Design the fixed fin of a 3 m survey drone. Datum: its root trailing edge, x forward, y up the span, which leans back 8°.

- The fuselage's top skin crosses at about y = −1 to −4; bond to it with a 0.16 mm glue line.
- A post tube of 8 mm stands at x = 68 and ends at y = 150; bonded.
- Rudder: hinge at x = 38 on a 2 mm rod, nose radius 4.5 mm, from y = 10.5 to 255.5, moving 25° each way. The rod goes in and out at the top.
- Servo: body 30 × 28 × 10 mm, lugs 39 mm apart, output at x = 96, y = 62, fitted from the left. Its arm, 18 mm long and tapering from 7 to 5 mm in width, stands out to the left at y = 45 and swings 25° each way with the rudder. Its lead, with an 8 × 6 mm plug, rises at x = 112.
- Load: 20 N sideways at the tip.
- Height above the datum at most 320 mm.
- 100 a year, in the airframe's colour, used outdoors.

A hollow aerofoil with a servo pocket, a hinge cove and a post sleeve would take many bonded pieces. Printed in PA12 powder it is one piece, and 100 a year justifies no mould.

The chord tapers from about 177 to 114 mm at 11% thickness, which gives the 10 mm servo its depth. The fin is 285 mm high. Skins are 0.9 mm, with two ribs of the same thickness at y = 105 and 180.

Above the post the skin works alone: 20 N × 135 mm = 2.7 N m. Shared by two skins about 11 mm apart and 95 mm wide, that is about 3 MPa, against 42 MPa for the nylon.

The post has an 8.2 mm sleeve. The hinge rod is guided only below the rudder and in 6 mm above it, both reamed in a jig; from there a 3 mm bore leads out at the tip. Holes of 5 mm through the ribs let the powder out. The cove clears the rudder's nose by 0.5 mm.

The servo's arm sets the pocket's rear edge. With the edge at x = 88.7, a close fit round the servo's body, the arm swung 25° aft would pass it by only 0.1 mm, and a powder print may be 0.3 mm out. So from the lugs' ledges outward the rear wall stands 1 mm further back, at x = 87.7, and the arm clears it by about 1 mm. The wall keeps its 1.2 mm, and below the ledges the pocket still fits the body closely.

The model, in FreeCAD:

```python
"""Fin."""

import math
import FreeCAD as App
import Part
from FreeCAD import Vector

UPPER, LOWER = 1, -1
BOND = 0.16  # glue line between two shells, and between a shell and what is bonded to it
PLAY = 0.2  # on the size of a printed or laser-cut seat
REAMED = 0.03  # over its pin, in a hole that is reamed in a jig
AXIS_Z = 260  # the fuselage's thrust line, above the ground
NOSE_X, TAIL_X = 390, -900
HULL = [  # x, half width, height above and below the thrust line, fullness above and below (2 is an ellipse)
    (TAIL_X, 35, 35, 35, 2, 2), (-850, 41, 48, 37, 2.3, 2.1), (-780, 47, 59, 42, 2.4, 2.2), (-650, 59, 72, 54, 2.6, 2.3),
    (-450, 80, 86, 74, 2.7, 2.4), (-250, 100, 94, 86, 2.7, 2.5), (-50, 112, 98, 88, 2.6, 2.5), (80, 113, 99, 87, 2.6, 2.5),
    (180, 105, 95, 80, 2.5, 2.4), (260, 91, 86, 69, 2.4, 2.3), (320, 72, 72, 56, 2.3, 2.2), (365, 49, 52, 42, 2.1, 2.1), (NOSE_X, 32, 32, 32, 2, 2)]
STATIONS = [TAIL_X, -885, -868, -850, -828, -805, -780, *range(-750, 151, 50), 180, 210, 235, 260, 280, 300, 320, 335, 350, 365, 378, NOSE_X]
HULL_DRAFT = 2  # at the parting
END_GAP = 0.5
FIN_X, FIN_Z, FIN_RAKE = -858, AXIS_Z + 49, 8
FIN = [(-12, 179, 1), (262, 114, 1), (276, 105, 0.9), (285, 82, 0.5)]
TAIL_FOIL, TAIL_WALL = (0.11, 0, 0.5), 0.9
FLAP_X = 38
FLAP_R = 4.5
FLAP_ROD = 2
KNUCKLE = 6
RUDDER_FROM = 10
RUDDER_TO = 256
TAIL_SPAR_X = 68
TAIL_SPAR_D = 8
TAIL_SPAR_IN = 150
TAIL_RIBS = (105, 180)
POWDER_HOLE = 5
RUDDER_SERVO_Y = 62
ROD_LENGTH = 58
ARM = 18
SERVO_LENGTH = 30
SERVO_THICK = 10
SERVO_MID = 8
SERVO_LUGS = 39
SERVO_LUG = 2
SERVO_ROOM, SERVO_LEAD_X, LEAD_HOLE = 44, 16, 10  # the holes pass a lead with its plug on
SWING_ROOM = 1  # behind the servo, from its lugs outward, for the arm at full swing
BODY = App.Placement(Vector(0, 0, AXIS_Z), App.Rotation())
FIN_AT = App.Placement(Vector(FIN_X, 0, FIN_Z), App.Rotation(Vector(0, 1, 0), -FIN_RAKE) * App.Rotation(Vector(1, 0, 0), 90))


def centred_box(length, width, height, centre=Vector(0, 0, 0)):
    return Part.makeBox(length, width, height, centre - Vector(length / 2, width / 2, height / 2))


def curve(points):
    spline = Part.BSplineCurve()
    spline.interpolate(Points=points, Parameters=[float(k) for k in range(len(points))])
    return spline.toShape()


def closed(*chains):
    """A wire of smooth curves through these chains of points, joined by straight lines."""
    edges = []
    for chain, following in zip(chains, [*chains[1:], chains[0]]):
        if len(chain) > 1:
            edges.append(curve(chain))
        if (chain[-1] - following[0]).Length > 1e-6:
            edges.append(Part.makeLine(chain[-1], following[0]))
    return Part.Wire(edges)


def loft(wires, ruled=False):
    return Part.makeLoft(wires, True, ruled, False, 8)


def hull_row(x):
    """The sizes of HULL at x, on curves that never overshoot its rows."""
    rates = [[(v - u) / (b[0] - a[0]) for u, v in zip(a, b)] for a, b in zip(HULL, HULL[1:])]
    slopes = [rates[0], *([2 * p * q / (p + q) if p * q > 0 else 0 for p, q in zip(a, b)] for a, b in zip(rates, rates[1:])), rates[-1]]
    k = min(max(sum(row[0] <= x for row in HULL) - 1, 0), len(HULL) - 2)
    step = HULL[k + 1][0] - HULL[k][0]
    t = (x - HULL[k][0]) / step
    return [(1 + 2 * t) * (1 - t) ** 2 * a + t * (1 - t) ** 2 * step * p + t * t * (3 - 2 * t) * b + t * t * (t - 1) * step * q
            for a, b, p, q in zip(HULL[k], HULL[k + 1], slopes[k], slopes[k + 1])][1:]


def hull_point(x, half, turn):
    """A point of the upper or lower skin; turn runs from 0 at the left seam to 180 at the right."""
    width, up, down, full_up, full_down = hull_row(x)
    height, full = (up, full_up) if half == UPPER else (down, full_down)
    c, s = math.cos(math.radians(turn)), math.sin(math.radians(turn))
    r = (abs(c) ** full + abs(s) ** full) ** (-1 / full)
    return Vector(x, (width - math.tan(math.radians(HULL_DRAFT)) * height * r * s) * r * c, half * height * r * s)


def hull_normal(x, half, turn):
    along = hull_point(x + 1, half, turn) - hull_point(x - 1, half, turn)
    across = hull_point(x, half, turn + 0.1) - hull_point(x, half, turn - 0.1)
    normal = across.cross(along)
    normal.normalize()
    return normal * half


def hull_line(x, half, inset=0, count=16):
    """Points from seam to seam at x, so far inside the skin."""
    points = []
    for k in range(count + 1):
        normal = hull_normal(x, half, 180 * k / count)
        inward = Vector(0, normal.y, normal.z if 0 < k < count else 0)
        points.append(hull_point(x, half, 180 * k / count) - inward * (inset / inward.Length ** 2))
    return points


def hull_body(inset):
    return loft([closed(hull_line(x, UPPER, inset), hull_line(x, LOWER, inset)[::-1]) for x in STATIONS])


TAIL_LEAD_X = FLAP_X + ROD_LENGTH + SERVO_LEAD_X


def foil_point(chord, foil, half, share):
    """A NACA four-digit section in the XZ plane, from its trailing edge; share is measured from the leading edge."""
    thick, camber, edge = foil
    line = camber * (0.8 * share - share ** 2) / 0.16 if share < 0.4 else camber * (0.2 + 0.8 * share - share ** 2) / 0.36
    depth = 5 * thick * (0.2969 * math.sqrt(share) - 0.126 * share - 0.3516 * share ** 2 + 0.2843 * share ** 3 - 0.1036 * share ** 4)
    return Vector(chord * (1 - share), 0, chord * (line + half * depth) + half * edge * share)


def foil_line(chord, foil, half, y=0, inset=0, tail=0, count=16):
    """Points from the leading edge back to x = tail, so far inside the surface."""
    points = [Vector(chord - inset, y, 0)]
    for k in range(1, count + 1):
        share = (1 - tail / chord) * (k / count) ** 2
        point = foil_point(chord, foil, half, share)
        along = foil_point(chord, foil, half, share + 1e-5) - point
        along.normalize()
        inward = Vector(-along.z, 0, along.x) * half if k < count else Vector(0, 0, half / along.x)
        points.append(point + inward * inset + Vector(0, y, 0))
    return points


def foil_wire(chord, foil, y=0, inset=0, tail=0):
    return closed(foil_line(chord, foil, UPPER, y, inset, tail)[:0:-1] + foil_line(chord, foil, LOWER, y, inset, tail))


def servo_outline(grow, bottom, top):
    """The servo's pocket, from its output's axis."""
    blocks = []
    for x, length, width in ((SERVO_MID - SWING_ROOM / 2, SERVO_LENGTH + SWING_ROOM, SERVO_ROOM), (SERVO_MID, SERVO_LUGS + 7, 8)):
        block = centred_box(length + 2 * grow, width + 2 * grow, top - bottom, Vector(x, 0, (bottom + top) / 2))
        upright = [e for e in block.Edges if e.BoundBox.ZLength > (top - bottom) / 2]
        blocks.append(block.makeFillet(0.5 + grow, upright))
    return blocks[0].fuse(blocks[1]).removeSplitter()


def servo_pocket():
    """Open toward +z, with ledges and pilot holes for the lugs."""
    pocket = servo_outline(0.3, -SERVO_LUG / 2, ARM - SERVO_LUG / 2)
    pocket = pocket.fuse(centred_box(SERVO_LENGTH + 0.6, SERVO_ROOM + 0.6, SERVO_THICK + 2 * PLAY, Vector(SERVO_MID, 0, 0)))
    for side in (-1, 1):
        pocket = pocket.fuse(Part.makeCylinder(0.85, 6.2, Vector(SERVO_MID + side * SERVO_LUGS / 2, 0, -6.2)))
    return pocket.removeSplitter()


def stabiliser(rows, flap_from, flap_to, servo_y, face):
    """A hollow fixed surface with a spar sleeve, ribs, a cove for its flap, and a servo pocket in the face toward face * z."""
    root, outer = rows[0], rows[1]
    chord = lambda y: root[1] + (outer[1] - root[1]) * (y - root[0]) / (outer[0] - root[0])
    section = lambda y, length, factor: foil_wire(length, (TAIL_FOIL[0] * factor, *TAIL_FOIL[1:]), y)
    servo = App.Placement(Vector(FLAP_X + ROD_LENGTH, servo_y, 0), App.Rotation(Vector(1, 0, 0), 0 if face > 0 else 180))

    room = loft([foil_wire(chord(y), TAIL_FOIL, y, TAIL_WALL, FLAP_X + FLAP_R + 2) for y in (2, outer[0] - 1)], ruled=True)
    room = room.cut(centred_box(TAIL_SPAR_D + 2.4, 2 * TAIL_SPAR_IN + 4, SERVO_ROOM, Vector(TAIL_SPAR_X, 0, 0)))
    servo_walls = servo_outline(1.5, -ARM, ARM)
    servo_walls.Placement = servo
    room = room.cut(servo_walls)
    for y in TAIL_RIBS:
        room = room.cut(centred_box(2 * root[1] + 10, TAIL_WALL, SERVO_ROOM, Vector(0, y, 0)))

    surface = loft([section(*row) for row in rows[:2]], ruled=True)
    surface = surface.fuse(loft([section(*row) for row in rows[1:]]))
    surface = surface.cut(room)
    pocket = servo_pocket()
    pocket.Placement = servo
    surface = surface.cut(pocket)

    cove = Part.makeCylinder(FLAP_R + END_GAP, flap_to - flap_from, Vector(FLAP_X, flap_from, 0), Vector(0, 1, 0))
    cove = cove.fuse(centred_box(2 * (FLAP_X + FLAP_R - 1), flap_to - flap_from, SERVO_ROOM, Vector(0, (flap_from + flap_to) / 2, 0)))
    surface = surface.cut(cove)

    bores = [(FLAP_X, FLAP_ROD + REAMED, root[0], flap_from), (FLAP_X, FLAP_ROD + REAMED, flap_to, flap_to + KNUCKLE), (FLAP_X, FLAP_ROD + 1, flap_to + KNUCKLE, rows[-1][0]),
             (TAIL_SPAR_X, TAIL_SPAR_D + PLAY, root[0], TAIL_SPAR_IN + 1), (TAIL_LEAD_X, LEAD_HOLE, root[0], servo_y),
             (TAIL_SPAR_X - 14, POWDER_HOLE, root[0], TAIL_RIBS[-1] + 2), (TAIL_SPAR_X + 14, POWDER_HOLE, TAIL_RIBS[0] - 2, TAIL_RIBS[-1] + 2)]
    for x, d, start, end in bores:
        surface = surface.cut(Part.makeCylinder(d / 2, end - start, Vector(x, start, 0), Vector(0, 1, 0)))
    return surface


fin = stabiliser(FIN, RUDDER_FROM, RUDDER_TO, RUDDER_SERVO_Y, -1)
fin = fin.cut(centred_box(2 * (FLAP_X - FLAP_R), 4 * RUDDER_FROM, SERVO_ROOM))
hull = hull_body(-BOND)
hull.Placement = FIN_AT.inverse() * BODY
fin = fin.cut(hull)

result = fin.removeSplitter()
Part.show(result)
```
